A small gear motor opens a tablet gate above a warm vessel. We need a housing over that motor, which also hangs the whole gate unit on its tube.

The unit's floor is a flat disc 32 mm across and 10 thick; take its upper face as zero. On one side it runs out, equally thick, into an arm with the tablet's pocket, which is 18 across, 29 from the disc's centre and must stay open above. The motor stands in the disc's middle. It reaches 21 above that face, terminals included, and is 15.6 across its corners. Two M3 × 16 screws come up through the disc, 12 either side of the centre. The tube comes from above on the same axis. It is 10 mm across, ends in an M10 × 1 thread 12 long, and its end should be at 26. The motor's two leads go up inside it.

About 2 N hang from the housing. Vapour and drops of dilute acid reach it, and it is wiped down daily. Quantity: 1,200 a year.

This is a closed cap with a thread in its roof, and everything but the screws is round, so I turn it. Acetal needs no coating, wipes clean and takes threads well enough for 2 N. Strong acids attack it slowly even when dilute, so drops must not stand on it past the daily wipe, and a cap that turns chalky is replaced.

The outside is 32, flush with the floor disc, so drops collect only on the arm's flat top and on the cap's own flat roof, round the tube. Both are wiped with the rest, and PTFE tape on the tube's thread keeps drops on the roof from creeping down to the motor. The cap ends over 3 short of the pocket. The 17 mm bore clears the motor's corners by 0.7 all round. It is 26 deep, which leaves 5 over the terminals for the leads to bend into the tube.

The roof is 12 thick and threaded M10 × 1 right through, so the tube's whole thread bears in it. That makes the cap 38 high.

The wall between bore and outside is 7.5 thick. The two M3 threads, 12 from the centre, leave at least 2 mm of it on each side, but for 1.5 at the bore's chamfered mouth. They are tapped 10 deep, and the screws use 6 of that.

The model, in FreeCAD:

```python
"""Dosing cup."""

import FreeCAD as App
import Part
from FreeCAD import Vector

CUP_D = 32
CUP_TOP = 517
CUP_BORE = 17
CUP_ROOF = 12
CUP_SCREWS = [(0, -12), (0, 12)]
ARM_Z = 469
ARM_T = 10
TUBE_D = 10
COARSE = {1.6: 0.35, 2: 0.4, 2.5: 0.45, 3: 0.5, 4: 0.7, 5: 0.8, 6: 1, 8: 1.25, 10: 1.5, 12: 1.75}


def half_section(*corners):
    """The half section of a round piece from (diameter, z) corners; a third number is a chamfer."""
    points = [Vector(c[0] / 2, 0, c[1]) for c in corners]
    outline = []
    for i, c in enumerate(corners):
        p = points[i]
        if len(c) > 2:
            for q in (points[i - 1], points[(i + 1) % len(points)]):
                outline.append(p + (q - p).normalize() * c[2])
        else:
            outline.append(p)
    return Part.Face(Part.makePolygon(outline + outline[:1]))


def tapped(x, y, d, depth):
    """A blind thread, drilled three pitches deeper."""
    pitch = COARSE[d]
    thread = Part.makeCylinder(d / 2, depth, Vector(x, y, 0))
    drill = Part.makeCylinder(round(d - pitch, 1) / 2, depth + 3 * pitch, Vector(x, y, 0))
    return thread.fuse(drill)


top = CUP_TOP - ARM_Z - ARM_T
section = half_section((CUP_BORE, 0, 0.5), (CUP_D, 0), (CUP_D, top, 0.5), (TUBE_D, top), (TUBE_D, top - CUP_ROOF), (CUP_BORE, top - CUP_ROOF))
cup = section.revolve(Vector(0, 0, 0), Vector(0, 0, 1), 360)
for x, y in CUP_SCREWS:
    cup = cup.cut(tapped(x, y, 3, 10))

result = cup.removeSplitter()
Part.show(result)
```
